- Job: carry steering torque between the two inner yokes of a car's steering intermediate shaft, and hold them at the right angle to each other.
- Datum: the shaft's midpoint. The yokes' flat collar faces lie 25.5 mm to each side.
- Each collar is 22 mm across and of weldable plate steel. Its hexagonal hole is 13 mm across flats, just under 8 mm deep at the flats, with a 0.5 mm lead-in.
- Seen from the column end, the hole at the pinion end is turned 35 degrees clockwise from the one at the column end.
- Torque: 100 N m from a strong driver; 200 N m once without fracture.
- If one means of fastening fails, the shaft must still steer the car.
- Road salt and spray, -40 to 100 °C.
- 100,000 a year. The works cannot roll serrations.

Two independent fastenings are needed at each end, so the shaft has hexagons to press in and a plain round body to weld to.

- **Body:** solid, 16 mm in diameter and 51 mm long between shoulders. Fully yielded at 200 N m it carries 12T/πd³ = 187 MPa of shear, against roughly 320 MPa at fracture.
- **Hexagons:** 13.06 mm across flats, a 0.06 mm press fit, and 8.5 mm long. A 0.8 mm chamfer breaks the corners at the tip. The two are formed 35 degrees apart, so they set the phase once each yoke is put on the right flats.
- **Material and process:** C10C wire, cut and extruded cold at the ends. It is soft enough to form and low enough in carbon to weld. Nothing is undercut, so the dies can release it. Black paint protects the body.

The model, in CadQuery:

```python
"""Centre shaft."""

from math import cos, radians
import cadquery as cq

CENTRES = 116
PHASE = 35
SHAFT_D, SHAFT_ROUND = 16, 0.25
SPIGOT_AF, SPIGOT_D, SPIGOT_L, SPIGOT_GRIP, CHAMFER = 13, 14.8, 8.5, 0.06, 0.8
NECK_END = 32.5
SHAFT_SHOULDER = CENTRES / 2 - NECK_END


hexagon = (
    cq.Workplane("YZ", origin=(SHAFT_SHOULDER, 0, 0))
    .polygon(6, (SPIGOT_AF + SPIGOT_GRIP) / cos(radians(30)))
    .extrude(SPIGOT_L)
)
spigot = (
    cq.Workplane("YZ", origin=(SHAFT_SHOULDER, 0, 0))
    .circle(SPIGOT_D / 2)
    .extrude(SPIGOT_L)
    .faces(">X")
    .edges()
    .chamfer(CHAMFER)
    .intersect(hexagon)
)
shaft = (
    cq.Workplane("YZ", origin=(-SHAFT_SHOULDER, 0, 0))
    .circle(SHAFT_D / 2)
    .extrude(2 * SHAFT_SHOULDER)
    .edges("%CIRCLE")
    .fillet(SHAFT_ROUND)
    .union(spigot.rotate((0, 0, 0), (0, 0, 1), 180))
    .union(spigot.rotate((0, 0, 0), (1, 0, 0), PHASE))
)

result = shaft
```
